- Carries the winding, and the flux, of a three-phase, four-pole motor at 60 Hz.
- It sits in a 124 mm bore of an aluminium housing that reaches 80 °C, and must not turn or slide there.
- A magnet rotor of 68.8 mm diameter and 50 mm length runs inside it at 1,800 rpm.
- Twelve coil spaces, each for 150 enamelled wires of 0.9 mm (95 mm² of copper) and a thin insulating lining. The wires go in from the bore.
- An M6 set screw comes through the housing from below; its tip reaches to 60 mm from the axis.
- Torque: 4.1 N m at most.
- Yearly need: 4,000.

Alternating flux at 60 Hz calls for thin sheets, so the core is a 50 mm stack of 0.5 mm laminations in M400-50A, stamped and interlocked in the die.

Each slot is 15 mm deep and widens from 11 to 19 mm. That leaves parallel teeth 8.5 mm wide, so the flux density is even along them. The slot's area is about 220 mm², so the copper fills 43% and can be laid in without force. A 3 mm mouth passes the 0.9 mm wires. The 70 mm bore leaves an air gap of 0.6 mm.

Behind the slots the ring is about 10 mm thick. The outside measures 124.1 mm, a shrink fit 0.1 mm tight. By 80 °C the aluminium has grown away by about 0.07 mm, so some grip remains. A notch 6.4 mm wide takes the set screw, which holds the core if it runs hotter. The ring is still 8 mm thick there.

The part in CadQuery (millimetres):

```python
"""Stator core."""

import cadquery as cq

STACK = 50
STATOR_TIGHT = 0.1
STATOR_D = 124
STATOR_BORE = 70
SLOTS = 12
SLOT_R = 37
SLOT_MOUTH = 3
SLOT, SLOT_CORNER = [(SLOT_R, -5.5), (52, -9.5), (52, 9.5), (SLOT_R, 5.5)], 2

slot = cq.Workplane("XY").polyline(SLOT).close().extrude(STACK).edges("|Z").fillet(SLOT_CORNER)
slots = (
    cq.Workplane("XY")
    .polarArray(0, 0, 360, SLOTS)
    .eachpoint(lambda loc: slot.val().moved(loc), True)
)
mouths = (
    cq.Workplane("XY")
    .polarArray(STATOR_BORE / 2, 0, 360, SLOTS)
    .rect(6, SLOT_MOUTH)
    .extrude(STACK)
)
notch = cq.Workplane("XY").center(0, -STATOR_D / 2).rect(6.4, 4).extrude(STACK)

# a shrink fit; a set screw in the notch holds it when hot
result = (
    cq.Workplane("XY")
    .circle((STATOR_D + STATOR_TIGHT) / 2)
    .circle(STATOR_BORE / 2)
    .extrude(STACK)
    .cut(notch)
    .cut(slots)
    .cut(mouths)
)
```
